Three circuit boards and a battery ride on the inside of a cabinet door, and this part holds them. 300 a year.

Dimensions in mm from its middle, seen from outside the door. Boards, with centres: 220 x 110 at (0, 125), 125 x 85 at (-30, 0), 100 x 100 at (-42, -125). Their M3 standoffs sit 6 in from the corners, plus two halfway along the big board. The battery holder's are at (85, ±33). Wires loop up to 50 from the door's face.

A flat cover, 300 x 460, closes the front on four M6 posts, 60 long, at 260 x 420. One cable leaves toward the hinges, on the left, at height 150; another leaves upward at -20. Both have grommets for 25 mm holes. An M6 earth stud goes at (-128, 30).

There is room for 420 x 480, and 160 deep. The door is steel, painted, and gets slammed.

A deep pan shields the boards on five sides, and the cover makes the sixth. It is 300 x 460 outside, to match that cover, and 61.5 deep: 1.5 of floor and 60 for the posts. The rim and the posts therefore end level and support the cover together, 11.5 beyond the highest wires.

It is laser-cut and folded from 1.5 mm mild steel, which needs no tool for 300 a year. The deep walls stiffen the floor, and the floor lies on the door anyway. The corners are lapped for welding. Being steel, the tray can be stitched to the door and powder-coated with it.

All studs and standoffs are pressed in from the back and end flush there, so the floor lies flat on the door. That takes five holes of 6, for the posts and the earth stud, and sixteen of 4.2 for the standoffs.

The two 25 mm grommet holes sit at half the depth of their walls, between the boards and the cover.

The part in build123d (millimetres):

```python
"""Board tray."""

from collections import namedtuple
from math import atan2, cos, degrees, radians, sin
from build123d import *

THIN_T = 1.5
SEAM = 0.2  # root gap of welded corners
STUD_D = 6
DOOR_EARTH_AT = (-128, 30)
TRAY_W = 300
TRAY_H = 460
TRAY_D = 61.5
TRAY_STUDS = (260, 420)
GROMMET_HOLE = 25
GROMMET_UP = 150
GROMMET_ACROSS = -20
BOARD_EDGE = 6
STANDOFF_D = 4.2
BOARDS = {"Logic board": (220, 110, 0, 125), "Exerciser board": (125, 85, -30, 0), "Sensor board": (100, 100, -42, -125)}  # width, height, place
BATTERY_AT = (85, 0)
BATTERY_SCREWS = 66
Unit = namedtuple("Unit", "y z turn pitch")  # pitch: between its two M3 standoffs


def polar(r, angle):
    return r * cos(radians(angle)), r * sin(radians(angle))


def corners(w, h):
    return [(sx * w / 2, sy * h / 2) for sx in (-1, 1) for sy in (-1, 1)]


def outline(*points):
    """A polygon; a third number at a corner is its radius."""
    with BuildSketch() as shape:
        Polygon(*[p[:2] for p in points], align=None)
        for x, y, *radius in points:
            if radius:
                fillet(shape.vertices().sort_by_distance((x, y))[0], radius[0])
    return shape.sketch


def folded(t, r, *line):
    """The section of a sheet of thickness t, folded along its middle line to the inside radius r."""
    ways = [degrees(atan2(b[1] - a[1], b[0] - a[0])) for a, b in zip(line, line[1:])]
    left, right = [], []
    for (x, y), before, after in zip(line, ways[:1] + ways, ways + ways[-1:]):
        bend = (after - before + 180) % 360 - 180
        dx, dy = polar(t / 2 / cos(radians(bend / 2)), before + bend / 2 + 90)
        left.append((x + dx, y + dy, r + t * (bend < 0)) if bend else (x + dx, y + dy))
        right.append((x - dx, y - dy, r + t * (bend > 0)) if bend else (x - dx, y - dy))
    return outline(*right, *reversed(left))


def pan(w, h, depth, t):
    """A tray with its outer face on z = 0 and four flanges toward -z, lapped at the corners for welding."""
    with BuildPart() as tray:
        for plane, across, along, lap in ((Plane.XZ, w, h, h), (Plane.YZ, h, w, w - 2 * (t + SEAM))):
            side = (across - t) / 2
            with BuildSketch(plane):
                add(folded(t, t, (-side, -depth), (-side, -t / 2), (side, -t / 2), (side, -depth)))
            extrude(amount=along / 2 - 2.5 * t, both=True)  # the bends stop short of the corner, which relieves them
            with BuildSketch(plane):
                with Locations((-side, -depth), (side, -depth)):
                    Rectangle(t, depth - 2.5 * t, align=(Align.CENTER, Align.MIN))
            extrude(amount=lap / 2, both=True)
    return tray.part


def screw_pair(unit):
    dy, dz = polar(unit.pitch / 2, unit.turn)
    return [(unit.y - dy, unit.z - dz), (unit.y + dy, unit.z + dz)]


def board_holes(name):
    """A standoff at each corner, and two more along a long board."""
    w, h, *_ = BOARDS[name]
    return corners(w - 2 * BOARD_EDGE, h - 2 * BOARD_EDGE) + [(0, s * (h / 2 - BOARD_EDGE)) for s in (-1, 1) if w > 150]


STANDOFF_AT = [(u + du, v + dv) for name, (_, _, u, v) in BOARDS.items() for du, dv in board_holes(name)]
BATTERY_SCREW_AT = screw_pair(Unit(*BATTERY_AT, 90, BATTERY_SCREWS))
GROMMET_AT = [Pos((THIN_T - TRAY_W) / 2, GROMMET_UP, -TRAY_D / 2) * Rot(0, -90, 0), Pos(GROMMET_ACROSS, (TRAY_H - THIN_T) / 2, -TRAY_D / 2) * Rot(-90, 0, 0)]

with BuildPart() as tray:
    add(pan(TRAY_W, TRAY_H, TRAY_D, THIN_T))
    with Locations(*corners(*TRAY_STUDS), DOOR_EARTH_AT):
        Hole(STUD_D / 2)
    with Locations(*STANDOFF_AT, *BATTERY_SCREW_AT):
        Hole(STANDOFF_D / 2)
    with Locations(*GROMMET_AT):
        Hole(GROMMET_HOLE / 2, 2 * THIN_T)

result = tray.part
```
